- Removable half of the clamp that holds a welding torch on a robot.
- Datum: torch axis, at the middle of its clamping length; x away from the fixed half.
- The torch has a cylindrical seat of 28 mm diameter between two collars 48.4 mm apart.
- The fixed half ends at x −0.5. It has four M4 threads, 11 mm deep, at y ±18.5 and ±14 along the torch.
- It must grip the torch without slip while the cable tugs at it; the torch weighs about 0.9 kg.
- It comes off whenever a torch is changed; spatter all round.
- One per robot, 400 robots a year.

A block with half a bore is enough, milled from aluminium 6061-T6. The outline and the 28 mm half bore are cut in one pass, so the grip is parallel to the outer faces.

The cap starts at x 0.5. With the fixed half this leaves a 1 mm gap, so the screws squeeze the torch before the halves can meet. It is 48 mm long and fills the space between the collars with 0.2 mm to spare at each end, which also fixes the torch lengthwise.

The width is 46 mm. That puts each 4.5 mm screw hole midway between bore and outside, with 2.25 mm of metal on either side at the parting face. At x 20 the cap ends 6 mm beyond the bore, and the screws pass 19.5 mm of metal.

The model, in CadQuery:

```python
"""Clamp cap."""

import cadquery as cq

CLEAR = {3: 3.4, 4: 4.5, 5: 5.5, 6: 6.6, 8: 9, 10: 11, 12: 13.5, 16: 18}

CLAMP_HALF = 23
CLAMP_HIGH = 24
CLAMP_BORE = 28
CLAMP_GAP = 0.5
CLAMP_CAP = 20
CLAMP_SCREWS = [(y, z) for y in (-18.5, 18.5) for z in (-14, 14)]

bore = cq.Workplane("XY").circle(CLAMP_BORE / 2).extrude(CLAMP_HIGH, both=True)

cap = (
    cq.Workplane("XY", origin=(CLAMP_GAP, 0, 0))
    .box(CLAMP_CAP - CLAMP_GAP, 2 * CLAMP_HALF, 2 * CLAMP_HIGH, centered=(False, True, True))
    .edges("|Z and >X")
    .fillet(1)
    .cut(bore)
    .faces(">X")
    .workplane(origin=(0, 0, 0))
    .pushPoints(CLAMP_SCREWS)
    .hole(CLEAR[4])
)

result = cap
```
